On a one-wheel carrier a motor with its brake sticks out of the right drive box towards the tyre, and needs a cover against mud. Datum: motor axis on the box wall's face; X rearward, Y up, Z towards the tyre; mm.

What is there:
- The motor, 90 diameter, comes through a 100 hole; behind it sit a 76 mm brake and a release arm that reaches 45 below the axis. All end at Z 47.2 and can be set up or down by 2.
- The wall has M4 threads at (±58, -14.3).
- A release cable with a 5 mm sheath comes from the rear at Y -40, Z 45.7. The sheath ends at the cover, which must hold it against the pull; the wire goes on to the arm.

Room:
- The tyre starts at Z 71.
- A sheet edge lies 53.7 above the axis, and 47.7 above it beyond X ±24.

Wet and dirty; stones fly off the tyre. 20 a year.

A round cup does the job; what complicates it is the cable, which enters sideways close to the closed end. At 20 a year a mould for that side hole makes no sense, so the cap is printed from nylon powder, where the boss costs nothing extra. PA12 takes water and knocks well.

The bore is 100 mm, like the hole in the wall. It leaves 5 mm round the motor, and 3 mm when the motor is at the end of its adjustment. With 2.5 mm walls the outside is 105 mm, which passes the corners of the sheet edge with 0.9 mm.

The cap is 54 mm deep. Inside, 4.3 mm remain behind the release arm; outside, 17 mm to the tyre. The closed end's outer edge is rounded to 4 mm.

Two ears, 5 mm thick, take the M4 screws. The cable's boss is 10 mm across, stands out about 16 mm and has a 5.2 mm bore for the sheath. That bore ends 12 mm deep, with only a 2.5 mm hole for the wire from there on; the sheath bears on about 8 mm of nylon. A 5.2 mm bore right through would give the 5 mm sheath no stop: at a pull on the lever the sheath would slide into the cap, and the brake might stay on.

CAD program (build123d, mm):

```python
"""Right motor cap."""

from collections import namedtuple
from build123d import *

INNER_Z = 172
SEAM = 0.2  # between the brake and its release arm
MOTOR_Y = 180.33
MOTOR_PLATE_Z = 234
GEAR_L = 40
MOTOR_L = 34
BRAKE_L = 32
RELEASE_ARM, RELEASE_T = 40, 3  # lifts the brake's armature by hand, over a ramp
RELEASE_PLANE = BRAKE_L + SEAM + RELEASE_T / 2
CAP_BORE, CAP_WALL, CAP_L, CAP_FOOT = 100, 2.5, 54, 5
CAP_SCREWS = [(-58, 166), (58, 166)]
BOWDEN_D, SHEATH_DEEP, WIRE_HOLE = 5, 12, 2.5  # the sheath ends on a shoulder in the boss; only the wire goes on
PITCH = {3: 0.5, 4: 0.7, 5: 0.8, 6: 1, 8: 1.25, 12: 1.75, 16: 2, 45: 1.5}
CLEAR = {3: 3.4, 4: 4.5, 5: 5.5, 6: 6.6, 8: 9, 12: 13}
CORE = {3: 2.5, 4: 3.3, 5: 4.2, 6: 5, 8: 6.8, 12: 10.2, 16: 14}
UP = (Align.CENTER, Align.CENTER, Align.MIN)
X, Y, Z = Vector(1, 0, 0), Vector(0, 1, 0), Vector(0, 0, 1)
Bore = namedtuple("Bore", "at along d depth tapped through sink reamed", defaults=(False, True, 0, False))  # a drilled hole


def drill(bores):
    """Cuts holes in the open part; under a blind thread the core hole runs on for three pitches."""
    for hole in bores:
        with Locations(Plane(hole.at, z_dir=hole.along)):
            Cylinder(hole.d / 2, hole.depth, align=UP, mode=Mode.SUBTRACT)
            if hole.tapped and not hole.through:
                Cylinder(CORE[hole.d] / 2, hole.depth + 3 * PITCH[hole.d], align=UP, mode=Mode.SUBTRACT)
            if hole.sink:
                Cone(hole.sink / 2, 0, hole.sink / 2, align=UP, mode=Mode.SUBTRACT)


RELEASE_Z = MOTOR_PLATE_Z - GEAR_L - MOTOR_L - RELEASE_PLANE
side = -1

ears = [Vector(p) - Y * MOTOR_Y for p in CAP_SCREWS]
release = Plane((0, -RELEASE_ARM, INNER_Z - RELEASE_Z), z_dir=-X * side)
with BuildPart() as cap:
    Cylinder(CAP_BORE / 2 + CAP_WALL, CAP_L, align=UP)
    fillet(cap.edges().group_by(Axis.Z)[-1], 4)
    with BuildSketch():
        for ear in ears:
            SlotCenterPoint(ear / 2, ear, 12)
    extrude(amount=CAP_FOOT)
    with Locations(release):
        Cylinder(BOWDEN_D, CAP_BORE / 2, align=UP)
        Cylinder(WIRE_HOLE / 2, CAP_BORE / 2, align=UP, mode=Mode.SUBTRACT)
    with Locations(release.offset(CAP_BORE / 2 - SHEATH_DEEP)):
        Cylinder(BOWDEN_D / 2 + 0.1, SHEATH_DEEP, align=UP, mode=Mode.SUBTRACT)
    Cylinder(CAP_BORE / 2, CAP_L - CAP_WALL, align=UP, mode=Mode.SUBTRACT)
    drill([Bore(ear, Z, CLEAR[4], CAP_FOOT) for ear in ears])

result = cap.part
```
